- Upright in the side frame of a 15 kg contest robot. It joins the front half of the frame to the rear half.
- Heights are from the underside of the side frame's lower bar; the front posts reach 7.5 mm lower. All bars are 15 mm square and centred on the post.
- Front face: bar ends with M3 threaded cores, 13 mm deep, at 7.5 and 295.
- Rear face: a similar bar end at 100.
- Front face: two cross bars lie against it at 22.5 and 115, each with an M3 clearance hole.
- Inner face: a 3 mm plate with M3 clearance holes at 41.5 and 87.5.
- Loads: up to 110 N at each plate screw, and 38 N upward from a rear wheel 256 mm behind the post. A separate brace shares the wheel's moment.
- Dry hall. Students change damaged parts between matches.
- Two a year.

Three bars end on this post, and three more pieces lie against its sides. A 15 × 15 T-slot profile in 6063-T6 serves both kinds of joint. Sliding nuts in its slots hold the cross bars and the plate, so those need no holes here and can be shifted during fitting.

The bar ends need a screw from the opposite face. I drill three 3.4 mm holes right through, front to back, at 7.5, 100 and 295 mm. An M3 × 25 screw with a captive washer then leaves about 9 mm of thread in the bar's core.

The hole at 100 sits below the cross bar at 115. A 9 mm washer there clears the bar by 3 mm.

The post is 302.5 mm long, flush with the lower bar's underside and the upper bar's top. It is sawn and then drilled in a jig. Its ends need no threads.

CAD program (CadQuery, mm):

```python
"""Mid post."""

import math
import cadquery as cq

CLEAR = {2: 2.4, 3: 3.4, 4: 4.5, 6: 6.6}  # clearance holes by thread
BAR = 15
HALF = BAR / 2
SLOT_MOUTH, SLOT_LIP, SLOT_WIDE, SLOT_WALL, SLOT_DEEP, CORE = 3.5, 1.1, 5.7, 3.6, 4.7, 2.5
LOW_Z = 30
DECK_Z = 137.5
TOP_Z = 317.5
DECK_RAIL_Z = DECK_Z - BAR


def turned(point, degrees):
    c, s = math.cos(math.radians(degrees)), math.sin(math.radians(degrees))
    return point[0] * c - point[1] * s, point[0] * s + point[1] * c


def cross_holes(body, d, *heights):
    """Holes right through the piece at hand, square to its length."""
    holes = (
        cq.Workplane("XZ")
        .pushPoints([(0, z) for z in heights])
        .circle(d / 2)
        .extrude(2 * BAR, both=True)
    )
    return body.cut(holes)


def slot_outline():
    side = [(SLOT_MOUTH / 2, HALF), (SLOT_MOUTH / 2, HALF - SLOT_LIP), (SLOT_WIDE / 2, HALF - SLOT_LIP),
            (SLOT_WIDE / 2, HALF - SLOT_WALL), (SLOT_WIDE / 2 - SLOT_DEEP + SLOT_WALL, HALF - SLOT_DEEP)]
    side = [(HALF, HALF), *side, *[(-x, y) for x, y in reversed(side)]]
    return [tuple(round(c, 3) for c in turned(p, 90 * k)) for k in range(4) for p in side]


foot = LOW_Z - HALF
post = (
    cq.Workplane("XY")
    .polyline(slot_outline())
    .close()
    .moveTo(0, 0)
    .circle(CORE / 2)
    .extrude(TOP_Z + HALF - foot)
)
post = cross_holes(post, CLEAR[3], *[z - foot for z in (LOW_Z, DECK_RAIL_Z, TOP_Z)])

result = post
```
